- Turns a drive through 90° inside a robot's wrist, at equal speed. Four per robot work as two pairs: 2,400 a year.
- Torque: 20 N m at peak, 11 lasting; up to 2,900 rpm, both ways, in grease.
- Shaft: 15 across, ground, with a key 5 wide; it ends 19 from the point where the two axes cross.
- A ball bearing's inner ring begins 34 from that point. The mesh is set by packing between ring and gear, about 0.5.
- In one pair, larger gears stand round this one: their faces are 31 from the crossing point, so the teeth must stay inside that distance. Beyond it only a bore of 35 is free.
- In the other pair, one gear's hub turns in a bore of 27.5 in the housing, which begins 30 from the crossing point.
- Play in the teeth shows at the tool, so pairs must run closely.

Room decides the size. With 16 teeth of module 3 the gear is 52 across its tips, a radius of 26 inside the 31 allowed, and the toothed part ends about 28 from the crossing point. From there a hub of 26 runs back through the 35 bore to 33.5, which leaves 0.5 for a shim. The housing's 27.5 bore is the tighter one: there the hub has 0.75 all round, so it can't grow.

The teeth are about 7 long. At peak, 19.6 N m on a mean radius of 21.5 is 912 N, and about 146 MPa at the tooth root. The flanks need a hard skin, so I use 16MnCr5 and case-harden it.

The blank is turned. Its teeth taper toward the crossing point, which a hob cannot cut, so a ball cutter mills them. After hardening the bore is ground to 14.99 for a press fit on the shaft. The gears are then lapped and kept in pairs, and the keyway runs right through.

The part in build123d (millimetres):

```python
"""Small mitre gear."""

import math
from types import SimpleNamespace as Sizes
from build123d import *

LEAD_IN = 0.8
K5 = 0.01  # shafts are ground so much over their size, and the bores of pressed gears so much under it
SHIM = 0.5  # behind each mitre gear; it is picked to set the mesh
KEY15 = (15, 5, 5, 3)
SMALL_HUB = 26
SMALL_MITRE = Sizes(module=3, teeth=16, front=19, back=34, hub=SMALL_HUB, key=KEY15)
BACKLASH = 0.12


def polar(radius, angle, centre=(0, 0)):
    return centre[0] + radius * math.cos(math.radians(angle)), centre[1] + radius * math.sin(math.radians(angle))


def closed(arcs):
    """The face inside a chain of corners (one point) and arcs (three points), joined by lines."""
    edges = []
    for arc, following in zip(arcs, arcs[1:] + arcs[:1]):
        if len(arc) == 3:
            edges.append(Edge.make_three_point_arc(*arc))
        if (following[0] - arc[-1]).length > 1e-6:
            edges.append(Edge.make_line(arc[-1], following[0]))
    face = Face(Wire(edges))
    return face if face.normal_at().Z > 0 else -face


def rounded(*corners):
    """A polygon through corners (x, y) or (x, y, radius)."""
    points, arcs = [Vector(*c[:2]) for c in corners], []
    for k, (corner, p) in enumerate(zip(corners, points)):
        if len(corner) < 3:
            arcs.append([p])
            continue
        back, on = (points[k - 1] - p).normalized(), (points[(k + 1) % len(points)] - p).normalized()
        half = math.acos(back.dot(on)) / 2
        run, rise = corner[2] / math.tan(half), corner[2] / math.sin(half) - corner[2]
        arcs.append([p + back * run, p + (back + on).normalized() * rise, p + on * run])
    return closed(arcs)


def oblong(x0, x1, y0, y1, radius=None):
    return rounded(*[(x, y, radius) if radius else (x, y) for x, y in ((x0, y0), (x1, y0), (x1, y1), (x0, y1))])


def prism(face, z0, z1, on=Plane.XY):
    return Solid.extrude(face, (0, 0, z1 - z0)).moved(on.location * Pos(0, 0, z0))


def stepped(start, steps, way, edge):
    """The profile (radius, z) of steps (diameter, end), with every outer corner chamfered; way is -1 in a bore."""
    points, radii = [], [d / 2 for d, _ in steps]
    for k, (r, z0, z1) in enumerate(zip(radii, [start] + [z for _, z in steps], [z for _, z in steps])):
        first, last = (min(edge, way * (r - radii[j]) / 2) if 0 <= j < len(steps) else edge for j in (k - 1, k + 1))
        points += [(r - way * first, z0), (r, z0 + first)] if first > 0 else [(r, z0)]
        points += [(r, z1 - last), (r - way * last, z1)] if last > 0 else [(r, z1)]
    return points


def turned(start, outside, inside=(), edge=LEAD_IN, **more):
    return Sizes(start=start, end=outside[-1][1], steps=outside, bores=inside, outside=stepped(start, outside, 1, edge),
                 inside=stepped(start, inside, -1, edge), **more)


def section(piece):
    """Half the section of a turned piece."""
    return Plane.XZ * rounded(*piece.outside, *(piece.inside[::-1] or [(0, piece.end), (0, piece.start)]))


def half_gap(module, teeth, radius):
    """Half the angle of a gap between 20 degree involute teeth at this radius, in degrees."""
    pitch, pressure = module * teeth / 2, math.radians(20)
    roll = math.acos(min(pitch * math.cos(pressure) / radius, 1))
    return math.degrees((math.pi * module / 2 + BACKLASH) / (2 * pitch) + math.tan(roll) - roll - math.tan(pressure) + pressure)


def keyway_top(key):
    shaft, width, height, seat = key
    return shaft / 2 + height - seat + 0.3


def keyway(key, z0, z1):
    return prism(oblong(0, keyway_top(key), -key[1] / 2, key[1] / 2), z0, z1)


def on_cone(mitre, across, height, share=1.0):
    """A point of a tooth gap's section at the heel, drawn toward the apex to this share of its distance."""
    pitch, lift = mitre.module * mitre.teeth / 2, height * math.sqrt(0.5)
    return Vector(pitch + lift, across, pitch - lift) * share


def mitre_flank(mitre):
    """Root, foot, pitch point and tip of one flank at the heel, as (across, height over the pitch cone)."""
    teeth = mitre.teeth * math.sqrt(2)
    pitch = mitre.module * teeth / 2
    points = [polar(r, half_gap(mitre.module, teeth, r)) for r in (pitch * 0.95, pitch, pitch + 1.2 * mitre.module)]
    return [(points[0][1] - 0.035 * mitre.module, -1.2 * mitre.module), *[(y, x - pitch) for x, y in points]]


def mitre_blank(mitre, bores):
    tip, heel = on_cone(mitre, 0, mitre.module), on_cone(mitre, 0, -2 * mitre.module)
    back = mitre.back - SHIM
    blank = turned(mitre.front, [(mitre.hub, back)], [*bores, (mitre.key[0] - K5, back)], key=(mitre.key, mitre.front, back), mitre=mitre)
    blank.outside = [(tip.X * mitre.front / tip.Z, mitre.front), (tip.X, tip.Z), (heel.X, heel.Z), (mitre.hub / 2, heel.Z), *blank.outside[-2:]]
    return blank


SMALL_BLANK = mitre_blank(SMALL_MITRE, [])
blank = SMALL_BLANK

mitre = blank.mitre
root, *flank = mitre_flank(mitre)

def gap(share):
    left, right = ([on_cone(mitre, side * u, h, share) for u, h in (root, *flank)] for side in (-1, 1))
    return Wire([Edge.make_line(left[0], right[0]), Edge.make_line(*right[:2]), Edge.make_three_point_arc(*right[1:]),
                 Edge.make_line(right[3], left[3]), Edge.make_three_point_arc(*left[:0:-1]), Edge.make_line(left[1], left[0])])

with BuildPart() as part:
    revolve(section(blank), Axis.Z)
    with PolarLocations(0, mitre.teeth, 180 / mitre.teeth):
        add(Solid.make_loft([gap(0.55), gap(1.1)], ruled=True), mode=Mode.SUBTRACT)
    add(keyway(*blank.key), mode=Mode.SUBTRACT)

result = part.part
```
